In a drone's camera mount this arm hangs from the pan motor and carries the roll motor. Datum: where the vertical pan axis meets the fore-and-aft roll axis; y forward, z up, mm.
- Pan motor above: its face is at z 43.
- Roll motor ahead of the arm: its rear face is at y −28.5.
- Both motors: 28 across, four M2 on a 13 circle, a 6 mm pilot 2 long, leads through the middle.
- A 4.2 mm stop pin for pan at (0,−18.5), pointing up.
- A 4.2 mm stop pin for roll, pointing forward. It must stop the next arm, 24 wide, at 50°.
- Leads for the further axes pass astern through a 4 mm grommet for 2 mm sheet, above the roll motor.
- Roll and camera groups, 100 g, centred 6 ahead of the pan axis; 5 g shocks.
- 150 a year.

Two flat motor faces at right angles suit an L of sheet: laser-cut, with one bend of 2 mm inside radius. I use 5052-H32, which bends without cracking, and anodise it.

At 5 g the hanging 100 g pulls with 4.9 N. At the upright leg its lever is about 35.5 mm, which makes 0.17 N m. The narrowest section there, 24 mm less a pin hole, in 2 mm sheet, sees about 13 MPa. Strength is ample; 2 mm also suits the motor pilots, the clinched pins and the grommet.

The ends are rounded about the motor axes. The roll pin's height follows from the next arm's width: its edge must meet the pin at 50°, so the pin sits (12 + 2.1) / cos 50° = 21.9 mm above the roll axis. The grommet's hole is at z 33, between that pin and the bend.

The model, in FreeCAD:

```python
"""Pan arm."""

import FreeCAD as App
import Part
from FreeCAD import Vector
from math import cos, radians, sqrt

M2_CLEAR = 2.3
CLINCH_HOLE = 4.2
GIMBAL_T = 2
CAMERA_AHEAD = 12
ROLL_STOP = 50
PAN_PIN_R = 18.5
GM_H = 13
GM_PCD = 13
GM_PILOT = 6
LINK_W, LINK_BEND, PAN_RISE, ROLL_BACK = 24, 2, 43, 27.5
GROMMET_HOLE = 4
PAN_PORT_Z = 33
PAN_BACK = ROLL_BACK + GM_H - CAMERA_AHEAD
ROLL_PIN_R = (LINK_W + CLINCH_HOLE) / 2 / cos(radians(ROLL_STOP))
UP = Vector(0, 0, 1)
BACK = Vector(0, -1, 0)


def square(pitch):
    return [(i * pitch / 2, j * pitch / 2) for j in (-1, 1) for i in (-1, 1)]


GM_SCREWS = square(GM_PCD / sqrt(2))


def motor_holes(centre, x_dir, y_dir, axis):
    holes = [Part.makeCylinder(GM_PILOT / 2 + 0.1, GIMBAL_T, centre, axis)]
    for x, y in GM_SCREWS:
        holes.append(Part.makeCylinder(M2_CLEAR / 2, GIMBAL_T, centre + x_dir * x + y_dir * y, axis))
    return holes


def round_end(start, tip, end, axis):
    """Half a disc of sheet."""
    wire = Part.Wire([Part.Arc(start, tip, end).toShape(), Part.LineSegment(end, start).toShape()])
    return Part.Face(wire).extrude(axis * GIMBAL_T)


def bent_link(back, rise):
    """An L of sheet with round ends, its corner at y = -back, z = rise, inside. Each leg has a motor's holes where it crosses the y or z axis."""
    half = LINK_W / 2
    outer = LINK_BEND + GIMBAL_T
    # Centre of the bend
    cy, cz = -back + LINK_BEND, rise - LINK_BEND

    def p(y, z):
        return Vector(-half, y, z)

    def bend_middle(radius):
        return p(cy - radius / sqrt(2), cz + radius / sqrt(2))

    profile = Part.Wire([edge.toShape() for edge in (
        Part.LineSegment(p(0, rise), p(cy, rise)),
        Part.Arc(p(cy, rise), bend_middle(LINK_BEND), p(-back, cz)),
        Part.LineSegment(p(-back, cz), p(-back, 0)),
        Part.LineSegment(p(-back, 0), p(-back - GIMBAL_T, 0)),
        Part.LineSegment(p(-back - GIMBAL_T, 0), p(-back - GIMBAL_T, cz)),
        Part.Arc(p(-back - GIMBAL_T, cz), bend_middle(outer), p(cy, rise + GIMBAL_T)),
        Part.LineSegment(p(cy, rise + GIMBAL_T), p(0, rise + GIMBAL_T)),
        Part.LineSegment(p(0, rise + GIMBAL_T), p(0, rise)),
    )])
    link = Part.Face(profile).extrude(Vector(LINK_W, 0, 0))
    pan_end = round_end(Vector(-half, 0, rise), Vector(0, half, rise), Vector(half, 0, rise), UP)
    roll_end = round_end(Vector(-half, -back, 0), Vector(0, -back, -half), Vector(half, -back, 0), BACK)
    link = link.multiFuse([pan_end, roll_end]).removeSplitter()
    holes = motor_holes(Vector(0, 0, rise), Vector(1, 0, 0), Vector(0, 1, 0), UP)
    holes += motor_holes(Vector(0, -back, 0), Vector(1, 0, 0), Vector(0, 0, 1), BACK)
    for hole in holes:
        link = link.cut(hole)
    return link


arm = bent_link(PAN_BACK, PAN_RISE - GIMBAL_T)
arm = arm.cut(Part.makeCylinder(GROMMET_HOLE / 2, GIMBAL_T, Vector(0, -PAN_BACK, PAN_PORT_Z), BACK))
# Seats of the pan and the roll stop pin
arm = arm.cut(Part.makeCylinder(CLINCH_HOLE / 2, GIMBAL_T, Vector(0, -PAN_PIN_R, PAN_RISE - GIMBAL_T), UP))
arm = arm.cut(Part.makeCylinder(CLINCH_HOLE / 2, GIMBAL_T, Vector(0, -PAN_BACK, ROLL_PIN_R), BACK))

result = arm
Part.show(result)
```
